A child fills the toy's mist tank through a hole in its backpack, and your cap closes it. The hole is 8.4 mm wide in a 1.9 mm wall, with a flat land outside, which is round at the back with a radius of 9.5 mm and cut off 7.3 mm from its middle on the side toward the robot. Below it, starting 2.05 mm under the land, is the tank's neck with a smooth 7 mm bore, at least 15 mm deep.

The cap must seal in that bore and come out with small fingers, again and again. As mist leaves, air has to follow the water in, or the flow stops. Yet the robot will be carried upside down, with up to 67 mm of water standing on the cap. It sees clean water at room temperature. Yearly need: 50,000.

Silicone seals a plain bore without a thread and stands water and repeated bending. It is pressed in a hot mould, parted under the head.

The plug is 7.4 mm across for the 7 mm bore, so it is squeezed by 0.2 mm all round. It reaches 7 mm down and grips about 4.3 mm of the neck. It is hollow, with a wall of 1.7 mm, so it yields to a child's push; its end is chamfered to find the hole. The 14 mm head covers the opening, and a 5 mm wide tab stands 5 mm beyond it, meant for a fingernail. It lies flat on the land, so it has to pass the edge: a tab of 2 mm would end 0.5 mm inside, and no nail would get under it. This one points to the back, reaches 12 mm from the axis and overhangs the 9.5 mm edge by 2.5 mm.

Air enters through a 0.6 mm vent, which widens inward. Surface tension holds 4 × 0.072 / 0.0006 = 480 Pa there, or 49 mm of water. A full tank upside down stands up to 67 mm, so the last part depends on the vacuum that forms above the water. That needs a leak test.

The cap comes right off, and a small child can choke on it: even with its tab it is only 19 mm long, and fits wholly inside the 31.7 mm cylinder that toys' small parts are tried in. So the robot isn't for children under three, and its box must carry that warning.

CAD program (FreeCAD, mm):

```python
"""Filler cap."""

from math import radians, sqrt, tan

import FreeCAD as App
import Part
from FreeCAD import Vector


def slope(angle):
    return tan(radians(angle))


def oblong(x0, y0, x1, y1, z, r):
    """A closed wire round a rectangle at height z, with corners of radius r."""
    k = r * (1 - sqrt(0.5))
    sides = [
        (Vector(x0 + r, y0, z), Vector(x1 - r, y0, z)),
        (Vector(x1, y0 + r, z), Vector(x1, y1 - r, z)),
        (Vector(x1 - r, y1, z), Vector(x0 + r, y1, z)),
        (Vector(x0, y1 - r, z), Vector(x0, y0 + r, z)),
    ]
    middles = [
        Vector(x1 - k, y0 + k, z),
        Vector(x1 - k, y1 - k, z),
        Vector(x0 + k, y1 - k, z),
        Vector(x0 + k, y0 + k, z),
    ]
    edges = []
    for i, (start, end) in enumerate(sides):
        edges.append(Part.LineSegment(start, end).toShape())
        edges.append(Part.Arc(end, middles[i], sides[(i + 1) % 4][0]).toShape())
    return Part.Wire(edges)


CAP_D = 14
TANK_BORE = 7
VENT_D = 0.6

neck_r = TANK_BORE / 2 + 0.2

cap = Part.makeCylinder(CAP_D / 2, 2)
cap = cap.makeFillet(0.6, [e for e in cap.Edges if e.CenterOfMass.z > 1.99])

# the tab overhangs the land, so that a nail gets under it
inset = 1.3 * slope(2)
tab = Part.makeLoft([
    oblong(-2.5, -CAP_D / 2 - 5, 2.5, 0, 0, 2),
    oblong(-2.5 + inset, -CAP_D / 2 - 5 + inset, 2.5 - inset, -inset, 1.3, 2),
], True, True)

profile = [(neck_r - 1.7, 0), (neck_r, 0), (neck_r, -6.4), (neck_r - 0.5, -7), (neck_r - 1.5, -7)]
points = [Vector(x, 0, z) for x, z in profile]
neck = Part.Face(Part.makePolygon(points + points[:1])).revolve(Vector(0, 0, 0), Vector(0, 0, 1), 360)

cap = cap.fuse(tab).removeSplitter()
cap = cap.fuse(neck).removeSplitter()

vent = Part.makeCylinder(VENT_D / 2, 2)
vent_mouth = Part.makeCone(VENT_D / 2 + slope(35), VENT_D / 2, 1)
cap = cap.cut(vent).cut(vent_mouth).removeSplitter()

result = cap
Part.show(result)
```
